At the end of each of a seam welder's two box arms, a slide housing needs a flat, square seat. Take the middle of the edge at the slide's closed end as datum and measure towards its mouth. The housing's flange is 200 mm wide and 280 mm long. It has holes for M16 screws 80 mm either side of the middle at 40, 180 and 255 mm, and, for 8 mm dowels, holes finished to 7.99 mm on the same lines at 85 and 218 mm. The arm's 10 mm side walls, 200 mm apart outside, meet the seat from 0 to 245 mm, and a cross wall meets it from 245 to 255 mm. The wheel applies 6.6 kN along the slide, 185 mm in front of the seat. The two seats must lie in one plane. Yearly need: 24.

The seat must be welded to the arm and yet end up flat, so it is S235 plate, laser-cut, welded on and only then milled. Both seats are faced and drilled in one setting, which puts them in one plane.

It matches the flange at 200 x 280 mm. The 20 mm thickness gives the M16 screws thread in the plate itself, so no nuts are needed inside the closed arm.

The load's moment is 6.6 × 185 = 1,220 N m. Shared over three rows of screws about the closed end, the farthest screw sees 1,220,000 × 255 / 198,050 = 1.6 kN, which is little for an M16. The two holes at 255 mm come out on the cross wall's edge and its weld, so drill and tap run on into them. That costs 2 × 16 = 32 mm of the weld's 200 mm; the rest easily holds the pull there, 1,220 / 0.25 = 4,900 N.

Four dowel holes of 7.99 mm hold the pins tightly. The flange's holes are just as tight, and four pins won't enter two sets drilled apart. So the dowel holes are left out of the common setting: each housing is aligned and screwed on, then they are drilled and reamed through flange and seat together. There are also four 8.2 mm tooling holes.

CAD program (CadQuery, mm):

```python
"""Arm face. The origin is the brief's datum, on the side that the slide sits on (y = 0); the slide's mouth lies toward -Z."""

import cadquery as cq


def grid(us, vs):
    return [(u, v) for u in us for v in vs]


def both(offset, middle=0):
    return (middle - offset, middle + offset)


DOWEL_HOLE = 7.99
TOOLING_D = 8.2
SLIDE_L = 280
SLIDE_FLANGE = 200
FLANGE_T = 20
SLIDE_BOLTS, SLIDE_DOWELS = (grid(both(80), rows) for rows in ((-40, -180, -255), (-85, -218)))
FACE_TOOLING = grid(both(50), both(70, -SLIDE_L / 2))


def make_arm_face():  # both seats are faced and drilled in one setting after welding; the dowel holes follow, through the screwed-on housing
    return (
        cq.Workplane("XZ")
        .moveTo(0, -SLIDE_L / 2)
        .rect(SLIDE_FLANGE, SLIDE_L)
        .extrude(-FLANGE_T)
        .pushPoints(SLIDE_BOLTS)
        .circle(16 / 2)
        .cutBlind(-FLANGE_T)
        .pushPoints(SLIDE_DOWELS)
        .circle(DOWEL_HOLE / 2)
        .cutBlind(-FLANGE_T)
        .pushPoints(FACE_TOOLING)
        .circle(TOOLING_D / 2)
        .cutBlind(-FLANGE_T)
    )


result = make_arm_face()
```
